The plastic hood of a tractor, about 20 kg, tips forward about an M10 bolt under its nose. The bolt lies 95 mm below the hood's sill, between two steel lugs 34.6 mm apart. A flat steel stop lies 20 mm below the bolt's axis, 60 mm wide, from 43 mm behind it to 52 mm ahead. The hood must rest there at 60° open, where its weight lies about 150 mm past the axis. The hinge part joins the hood's doubly curved inner face, across the seam of its two halves, within 80 mm above the sill. It sees mud and frost; 100 a year.

The curved seat decides the process. A saddle 140 mm wide follows the hood's inner face with a 0.15 mm gap for adhesive, and also ties the two halves together across the seam. Printed in PA12, that shape needs no mould, which suits 100 a year.

From the saddle a solid leaf, 34 mm wide, drops between the lugs with 0.3 mm of play each side. Its eye is 39 mm across, so it turns 0.5 mm above the stop, and is bored 10.3 mm for the bolt.

The open hood leans on the stop with 20 × 9.81 × 0.15 = 29 N m. The leaf therefore has a slanted toe, 32 mm long, that comes down flat at 60°. At its tip alone that moment would be about 0.9 kN. A flat landing spreads the load over the toe. As the leaf turns about the bolt, the pressure grows from nothing below the bolt to its peak at the tip, so the load acts at two thirds of the toe's length, 21 mm: 29 / 0.021 = 1.4 kN. On 32 × 34 mm the peak is twice the mean, only 2.5 MPa, which PA12 bears easily.

The part in build123d (millimetres):

```python
"""Hood hinge. Its saddle is bonded across the hood's seam; the slanted toe lands flat on the stop.

Drawn in its place on the tractor with the hood closed: x runs forward from the rear axle, z up from the floor. The bolt's axis is at x = 2758, z = 455, the hood's sill at z = 550."""

from functools import cache
from math import cos, radians, sin, tan
from build123d import *

def polar(radius, angle, centre=(0, 0)):
    return (centre[0] + radius * cos(radians(angle)), centre[1] + radius * sin(radians(angle)))


UP = (Align.CENTER, Align.CENTER, Align.MIN)
DOWN = (Align.CENTER, Align.CENTER, Align.MAX)
HOOD_HALF = 320
SILL_HALF = 290
SILL_Z = 550
SHELL = 6
SEAM = 0.2
HOOD_STATIONS = (1400, 1972, 2350)
HOOD_LINES = [(SILL_HALF, SILL_HALF, 2795, (480, 480, 480, 480), 1.05),
              (SILL_HALF, SILL_HALF, 2805, (680, 680, 680, 570), 1.05),
              (SILL_HALF, 279, 2810, (690, 690, 690, 630), 1.13),
              (HOOD_HALF, HOOD_HALF, 2878, (900, 957, 878, 780), 1.14),
              (HOOD_HALF, HOOD_HALF, 2912, (1100, 1060, 1010, 930), 1.08),
              (295, 295, 2890, (1300, 1300, 1300, 1300), 1.07)]
CHEEK_X, NOSE_SWEEP, PAST_MIDDLE = 2610, 90, 30
CROWN_X, CROWN_Z, CROWN_R, CROWN_FALL, SHOULDER_R = 1530, 1222, 6250, 3.5, 40
HINGE_AT, HINGE_DROP, HINGE_HALF, HINGE_PLAY, HINGE_TOE, HOOD_OPEN = (2758, 455), 20, 17, 0.3, 32, 60
BOND = 0.15


def side(y):
    """Sketch plane (x, z) that looks to the right, toward -y."""
    return Plane.XZ.offset(-y)


def across(x):
    """Sketch plane (y, z) that looks forward."""
    return Plane.YZ.offset(x)


def outline(corners, plane=Plane.XY):
    """A sketch through corners (u, v). A third size rounds that corner, or chamfers it if negative."""
    if sum(a[0] * b[1] - a[1] * b[0] for a, b in zip(corners, [*corners[1:], corners[0]])) < 0:
        corners = corners[::-1]
    with BuildSketch(plane) as sketch:
        Polygon(*[tuple(c[:2]) for c in corners], align=None)
        for u, v, size in (c for c in corners if len(c) > 2):
            corner = sketch.vertices().sort_by_distance((u, v, 0))[0]
            fillet(corner, size) if size > 0 else chamfer(corner, -size)
    return sketch.sketch


def bosses(plane, points, diameter, height, mode=Mode.ADD):
    with Locations(plane), Locations(*points):
        Cylinder(diameter / 2, abs(height), align=UP if height > 0 else DOWN, mode=mode)


def holes(plane, points, diameter, depth):
    """Holes into the plane; a negative depth drills along its normal."""
    bosses(plane, points, diameter, -depth, Mode.SUBTRACT)


@cache
def hood_body(inset=0):
    """The left half of the hood as a solid, inset from its skin; it runs a little past the middle, the sill and the rear edge."""
    wires = []
    for half, cheek, nose, heights, lean in HOOD_LINES:
        flank = [Vector(x, half - inset, z) for x, z in zip(HOOD_STATIONS, heights)]
        tip = Vector(nose - lean * inset, -PAST_MIDDLE, heights[-1])
        height = lambda x: flank[-1].Z + (tip.Z - flank[-1].Z) * (x - flank[-1].X) / (nose - flank[-1].X)
        handles = [Vector(CHEEK_X - 0.5 * lean * inset, cheek - inset, height(CHEEK_X)), Vector(nose - NOSE_SWEEP - 0.84 * lean * inset, 0.72 * cheek - 0.6 * lean * inset, height(nose - NOSE_SWEEP))]
        rest = [tip, Vector(flank[0].X, tip.Y, flank[0].Z), *flank]
        wires.append(Wire([Edge.make_bezier(flank[-1], *handles, tip), *[Edge.make_line(a, b) for a, b in zip(rest, rest[1:])]]))
    axis_z, fall = CROWN_Z - CROWN_R, tan(radians(CROWN_FALL))
    with BuildPart() as body:
        add(Solid.make_loft(wires, ruled=True))
        crown = [(-100, axis_z), (400, axis_z), (400, CROWN_Z - inset - 400 * fall), (-100, CROWN_Z - inset + 100 * fall)]
        crown_axis = Axis((CROWN_X, 0, axis_z), (0, 1, 0))
        revolve(outline(crown, across(CROWN_X)).rotate(crown_axis, -5), crown_axis, 25, mode=Mode.INTERSECT)
        top = body.faces().filter_by(GeomType.CONE)[0]
        fillet([e for e in top.edges() if e.center().Y > 0 and e.center().X > HOOD_STATIONS[0] + 1], SHOULDER_R - inset)
    return body.part


(x, z), radius, top = HINGE_AT, HINGE_DROP - 0.5, SILL_Z - SEAM
heel = polar(HINGE_DROP, HOOD_OPEN - 90, HINGE_AT)
toe = polar(HINGE_TOE, HOOD_OPEN, heel)
with BuildPart() as leaf:
    extrude(outline([(x - radius, SILL_Z - 2), (2900, SILL_Z - 2), (2900, 628), (x - radius, 628)], side(70)), 70)
    add(hood_body(SHELL + BOND), mode=Mode.INTERSECT)
    mirror(about=Plane.XZ)
    extrude(outline([(x - radius, z), HINGE_AT, heel, toe, (toe[0], top), (x - radius, top)], Plane.XZ), HINGE_HALF, both=True)
    bosses(side(HINGE_HALF), [HINGE_AT], 2 * radius, 2 * HINGE_HALF)
    holes(side(-HINGE_HALF), [HINGE_AT], 10 + HINGE_PLAY, 2 * HINGE_HALF)

result = leaf.part
```
